- A greasy chain can stick to its drive sprocket and be carried round. This part must lift it off where it should leave.
- Datum: the sprocket's axis. The sprocket has two rows of teeth with 7.6 between them; its hub there is 56 in diameter.
- The chain leaves down and to the right, at 45°. The inner edges of its plates run 30.8 from the axis, measured square to the chain.
- Fixing: two M6 threads in the frame, level with the axis, 72 and 88 to the right. The frame's face is 20 from the middle of the sprocket's two rows; a sleeve on each screw, 8 in diameter and 18 long, holds the part off it.
- Guide rails lie on both sides, 10 apart.
- Force: about 130 N at worst.
- Inside a housing, in grease. One per machine, 40 machines a year.

The chain's plates can be reached from below between the tooth rows or outside them. Outside it would take two blades; in the middle one lifts both rows evenly, so the part is a flat blade, 4 thick, in that gap. That leaves 1.8 mm to the teeth on each side and 3 to the rails.

A round cut of 28.5 radius clears the hub by 0.5. The tip starts close to the hub, under the chain plates. From there the working edge runs beside the leaving chain, 28.2 to 28.8 from the axis. A free chain passes about 2 mm clear; a sticking one meets the edge and is peeled off.

The blade widens from the tip to a 16 mm high end with both screw holes. Once tight, two screws stop it turning into the hub or the chain.

The holes alone don't place the blade. They are 6.6 wide for M6 and only 16 apart, so before the screws are tight the tip can swing about 2.7 mm toward the hub or away from it. Too far in, it rubs on the hub; too far out, a sticking chain runs against its end instead of over it. So it must be set when fitted: lay a strip 0.5 thick and 6 wide round the hub between the tooth rows, press the round cut against it, tighten both screws and draw the strip out.

At 130 N mild steel is enough. It is laser-cut from S235, tumbled so the edge doesn't catch, and zinc-plated.

The model, in CadQuery:

```python
"""Chain stripper. Its tip stands between the rows of teeth, and lifts a greasy chain off the drive sprocket."""

import math
import cadquery as cq

STRIPPER_T, STRIPPER_R, STRIPPER_TIP, STRIPPER_EDGE = 4, 28.5, (10, 28.2), (45, 28.8)  # along the leaving chain, and out toward it
STRIPPER_SCREWS = [(72, 0), (88, 0)]
STRIPPER_W = 16
LEAVE_ANGLE = 315
CLEAR = {3: 3.4, 4: 4.5, 5: 5.5, 6: 6.6, 8: 9, 10: 11, 12: 13.5, 16: 18}


def heading(degrees):
    a = math.radians(degrees)
    return math.cos(a), math.sin(a)


def point(along, out):
    c, s = heading(LEAVE_ANGLE)
    return along * c + out * s, along * s - out * c


x, y = STRIPPER_SCREWS[-1]
stripper = (
    cq.Workplane("XY")
    .polyline([
        point(STRIPPER_TIP[0], 0),
        point(*STRIPPER_TIP),
        point(*STRIPPER_EDGE),
        *[(x + STRIPPER_W / 2, y + s * STRIPPER_W / 2) for s in (-1, 1)],
        (STRIPPER_SCREWS[0][0] - STRIPPER_W, y + STRIPPER_W / 2),
    ])
    .close()
    .extrude(STRIPPER_T)
    .cut(cq.Workplane("XY").circle(STRIPPER_R).extrude(STRIPPER_T))
    .faces(">Z")
    .workplane(origin=(0, 0, 0))
    .pushPoints(STRIPPER_SCREWS)
    .hole(CLEAR[6])
)

result = stripper
```
